Thin rods on a show rover's deck imitate the latches and stays of folding wings. Each rod needs a holder at both ends.

- The rod is 5 mm in diameter, with its axis 6.5 mm above the deck, and ends inside the holder.
- The deck's surface is plastic solar film, which must not be drilled.
- Rods are 122 to 310 mm long. They carry no working load, only the odd knock from a hand.
- It should look like a small machined fitting, painted white.
- Sun and dry dust.
- Twelve a year.

Twelve small painted holders without a working load don't justify milling, so I print them in PA12 powder, all in one batch.

Since the film can't be drilled, the clip is glued. Its foot is 9 by 14 mm, which gives 126 mm² of bond. The upper part is a 10 mm round about the rod's axis, so the clip reads as a turned fitting on a narrow saddle.

The rod enters a blind hole, 5.3 mm wide and 9 mm deep. The 0.3 mm of play takes up the roughness of the print and leaves room for adhesive. The closed end, 5 mm thick, hides the sawn end of the rod and stops it lengthways. Behind its lead-in, at least 2.3 mm of nylon surrounds the hole.

CAD program (build123d, mm):

```python
"""Rod clip."""

from math import hypot
from build123d import *

LEAD = 0.4  # lead-in chamfer of bores, spigots and shaft ends
DECK_Z = 600
ROD_Z, DECK_ROD_D = DECK_Z + 6.5, 5


def cut_corners(points):
    """The outline through points; a third number breaks that corner by so much."""
    out = []
    for before, (x, y, *size), after in zip(points[-1:] + points[:-1], points, points[1:] + points[:1]):
        for near in (before, after) if size else ():
            share = size[0] / hypot(near[0] - x, near[1] - y)
            out.append((x + (near[0] - x) * share, y + (near[1] - y) * share))
        out += [] if size else [(x, y)]
    return out


class Turned(BasePartObject):
    """A body of revolution about z, from its outline: (diameter, z) or (diameter, z, chamfer)."""

    def __init__(self, *outline, mode=Mode.ADD):
        corners = cut_corners([(d / 2, *rest) for d, *rest in outline])
        section = Face(Wire.make_polygon([(r, 0, z) for r, z in corners]))
        super().__init__(Solid.revolve(section, 360, Axis.Z), mode=mode)


class Bore(Turned):
    """A hole down from z = 0 with a lead-in; through: one at its far end too; point: it ends in the drill's cone."""

    def __init__(self, d, depth, lead=LEAD, through=False, point=False):
        mouth = [(d + 2 * lead, 0), (d, -lead)] if lead else [(d, 0)]
        end = [(d, lead - depth), (d + 2 * lead, -depth)] if through and lead else [(d, -depth)]
        super().__init__((0, 0), *mouth, *end, (0, -depth - 0.3 * d * point), mode=Mode.SUBTRACT)


def facing(at, way):
    """The place at a point whose z looks that way."""
    return Plane(origin=at, z_dir=way).location


def point(frame, at=(0, 0, 0)):
    return list((frame * Pos(*at)).position)


d = 10
length = 14
foot = 9
bore = DECK_ROD_D + 0.3
depth = 9

high = max(d / 2 + 0.5, ROD_Z - DECK_Z)
with BuildPart() as part:
    with BuildSketch(Plane.YZ):
        Rectangle(foot, high, align=(Align.CENTER, Align.MIN))
        with Locations((0, high)):
            Circle(d / 2)
    extrude(amount=length / 2, both=True)
    if bore:
        with Locations(facing((-length / 2, 0, high), (-1, 0, 0))):
            Bore(bore, depth)

result = part.part
```
